Two 6 mm instrument leads, with plugs too big to thread, leave a long wooden box through its left end, and this piece is the lower part of that end. Taking the middle of its top rim as datum, the lid above brings two half-round openings of 7 mm diameter, 21 mm to either side; the floor's lip lies 175 mm down; and the front and back walls hold the piece in rebates 14 mm wide, open at the walls' ends, whose bottoms are 69 mm apart, with 4.5 mm of wall left outside them. The walls' grain runs level, the room is dry in winter and damp in summer, the full box is lifted with a 2.5 kg instrument inside, and 100 pieces are needed a year.

The piece must swell with its neighbours. Over 175 mm of height, oak with level grain moves 1 to 2 mm between a dry winter and a damp summer, and so do the walls. Upright grain would stay put and shear the corner joints. I therefore cut it from 14 mm oak board with the grain along the 69 mm.

That puts end grain in both rebates, where glue alone is weak. Three 1.2 x 20 mm brads a side back it up, at 13, 87.5 and 162 mm from the rim. They pass 4.5 mm of wall and go 15.5 mm into this piece, in the middle of its thickness. The pilots are 1 mm wide and 12 mm deep, drilled in a jig, so that the brads run straight and don't split the board.

Two half-round notches, routed across the rim, complete the lid's openings. A lead is laid in from above and has 1 mm of play once the lid is down.

CAD program (CadQuery, mm):

```python
"""Body left end. The origin is the middle of the rim's outer edge: y runs down to the floor, and the outer face is z = 0."""

import cadquery as cq

WIDTH = 78
BODY_H = 182
LID_H = 32
WALL_T, END_T = 6.5, 14
PANEL_T = 9
REBATE = 2  # depth of the rebates in walls and panels
LIP = PANEL_T - REBATE
BODY_WALL_H, LID_WALL_H = BODY_H - LIP, LID_H - LIP
END_W = WIDTH - 2 * (WALL_T - REBATE)
END_NOTCH_D, END_NOTCH_PITCH = 7, 42
BRAD_PILOT_D, BRAD_PILOT_DEPTH = 1, 12
BRAD_IN = 13  # from a wall's rim and foot
BRAD_ROWS = {BODY_WALL_H: (BRAD_IN, BODY_WALL_H / 2, BODY_WALL_H - BRAD_IN), LID_WALL_H: (LID_WALL_H / 2,)}
FROM_RIM = (True, False, False)


def end_pilots(height):
    """Mouths of the pilots for the brads, in both edges of an end."""
    return [
        cq.Workplane(cq.Plane((s * END_W / 2, 0, -END_T / 2), (0, 1, 0), (-s, 0, 0)))
        .pushPoints([(y, 0) for y in BRAD_ROWS[height]])
        for s in (-1, 1)
    ]


height = BODY_WALL_H
notched = True

board = cq.Workplane("XY", origin=(0, 0, -END_T)).box(END_W, height, END_T, centered=FROM_RIM)
if notched:
    board = board.cut(
        cq.Workplane("XY").rarray(END_NOTCH_PITCH, 1, 2, 1).circle(END_NOTCH_D / 2).extrude(-END_T)
    )
for mouths in end_pilots(height):
    board = board.cut(mouths.circle(BRAD_PILOT_D / 2).extrude(BRAD_PILOT_DEPTH))

result = board
```
